We need a lid for the upper body of a bed towing robot, where a push handle's two tubes come out. Positions are in mm from the swivel axis, x forward, y left. The lid rests on a flat beam, tapped M3 at (68, ±182) and M5 at (81, ±94). The handle is dropped in from above after the lid is on; its coated tubes are Ø19 and stand at (63, ±94). In front is a plate with its back at x = 93. At the sides and rear are covers with inner faces at y = ±198.5 and x = 16.5, joined by an inner radius of 58.5. Between y = ±80, from x = 66 rearward, a recess for a hand control must stay open. Its 2 mm sheet walls stand just outside those lines, end level with the beam, and their raw top edges should not show. The lid is wiped with disinfectant and carries no load but a leaning hand. Yearly need: 100.

The beam backs the lid, so thin sheet is enough: 1.5 mm 5052 aluminium, laser-cut, tumbled and powder coated white.

It is a U of 396.4 × 75.9 mm, open to the rear. Outside it keeps 0.3 mm from plate and covers, with 58.2 mm corners to match theirs. Inside, its edge lies exactly on the recess lines, y = ±80 and x = 66, so it covers the tops of the recess walls.

The tubes come through closed 21 mm holes, since the handle drops in from above. That leaves 1 mm all round for coating and misalignment. The strip between hole and recess is 94 − 10.5 − 80 = 3.5 mm, which is narrow, but the beam and the recess wall lie under it. Two 5.5 mm holes just ahead of the tubes take the M5 screws; two of 3.8 mm near the ends take the M3 screws.

The model, in build123d:

```python
"""Top cap."""

from math import acos, sin, tan
from typing import NamedTuple
from build123d import *

SIDES = (1, -1)
UP = (0, 0, 1)
FORE = (1, 0, 0)
LEFT = (0, 1, 0)
FRONT = 95
HALF = 200
SKIN = 1.5
FRONT_T = 2
SEAM = 0.3
TOWER_X, TOWER_R = 15, 60
RECESS_HALF, RECESS_X = 80, 66
WALL_X = FRONT - FRONT_T
COVER_HOLE = 3.8
CAP_SCREWS, BEAM_SCREWS = [(68, s * 182) for s in SIDES], [(81, s * 94) for s in SIDES]  # those in front of the tubes are black M5
TUBE_D, TUBE_X, TUBE_Y = 19, 63, 94
CLEARANCE = {3: 3.4, 4: 4.5, 5: 5.5, 6: 6.6, 8: 9, 10: 11}
ON_BASE = (Align.CENTER, Align.CENTER, Align.MIN)


class Bore(NamedTuple):
    """A hole from a face. kind: plain, tap, fit (reamed or bored) or recess (flat-bottomed). sink: its mouth's diameter."""
    kind: str
    at: tuple
    way: tuple
    d: float
    depth: float
    through: bool = True
    sink: float = 0
    tap: int = 0
    thread: float = 0


def plain(at, way, d, depth, sink=0):
    return Bore("plain", at, way, d, depth, sink=sink)


def clear(at, way, m, depth, sunk=False):
    return plain(at, way, CLEARANCE[m], depth, sink=round(2.24 * m, 2) if sunk else 0)


def drill(holes):
    for hole in holes:
        with Locations(Plane(hole.at, z_dir=hole.way)):
            if hole.tap:
                Cylinder(hole.tap / 2, hole.thread, align=ON_BASE, mode=Mode.SUBTRACT)
            if hole.depth > hole.thread:
                Cylinder(hole.d / 2, hole.depth, align=ON_BASE, mode=Mode.SUBTRACT)
            if hole.sink:
                Cone(hole.sink / 2, hole.d / 2, (hole.sink - hole.d) / 2, align=ON_BASE, mode=Mode.SUBTRACT)


def rounded_corner(before, corner, after, r):
    """Start, middle and end of the arc that rounds a corner."""
    a, b = (before - corner).normalized(), (after - corner).normalized()
    half = acos(a.dot(b)) / 2
    return corner + a * r / tan(half), corner + (a + b).normalized() * r * (1 / sin(half) - 1), corner + b * r / tan(half)


def outline(corners, plane=Plane.XY):
    """A face through corners (u, v) or (u, v, radius)."""
    points, arcs, edges = [Vector(c[0], c[1]) for c in corners], [], []
    for k, c in enumerate(corners):
        around = points[k - 1], points[k], points[(k + 1) % len(points)]
        arcs.append(rounded_corner(*around, c[2]) if len(c) > 2 and c[2] else (points[k],))
    for arc, following in zip(arcs, arcs[1:] + arcs[:1]):
        if len(arc) == 3:
            edges.append(Edge.make_three_point_arc(*arc))
        if (following[0] - arc[-1]).length > 1e-6:
            edges.append(Edge.make_line(arc[-1], following[0]))
    return plane * Face(Wire(edges))


def both_sides(corners):
    """The left half of an outline (u, y), and its mirror image."""
    return [*corners, *((c[0], -c[1], *c[2:]) for c in reversed(corners))]


def prism(corners, axis, span, mode=Mode.ADD):
    """Extrudes an outline along X (drawn in y, z), Y (x, z) or Z (x, y) over a span."""
    plane, way = {"X": (Plane.YZ, FORE), "Y": (Plane.XZ, LEFT), "Z": (Plane.XY, UP)}[axis]
    low, high = sorted(span)
    extrude(outline(corners, plane.shift_origin((0, 0, 0))).translate(Vector(way) * low), high - low, dir=way, mode=mode)


def sheet(corners, t, holes=(), windows=()):
    """A flat piece on z = 0."""
    with BuildPart() as part:
        prism(corners, "Z", (0, t))
        for window in windows:
            prism(window, "Z", (0, t), Mode.SUBTRACT)
        drill(holes)
    return part.part


inset = SKIN + SEAM
half = [(WALL_X - SEAM, HALF - inset, 1), (TOWER_X + inset, HALF - inset, TOWER_R - inset), (TOWER_X + inset, RECESS_HALF, 1), (RECESS_X, RECESS_HALF, 2)]
holes = [*(plain((*p, 0), UP, COVER_HOLE, SKIN) for p in CAP_SCREWS), *(clear((*p, 0), UP, 5, SKIN) for p in BEAM_SCREWS),
         *(plain((TUBE_X, s * TUBE_Y, 0), UP, TUBE_D + 2, SKIN) for s in SIDES)]

result = sheet(both_sides(half), SKIN, holes)
```
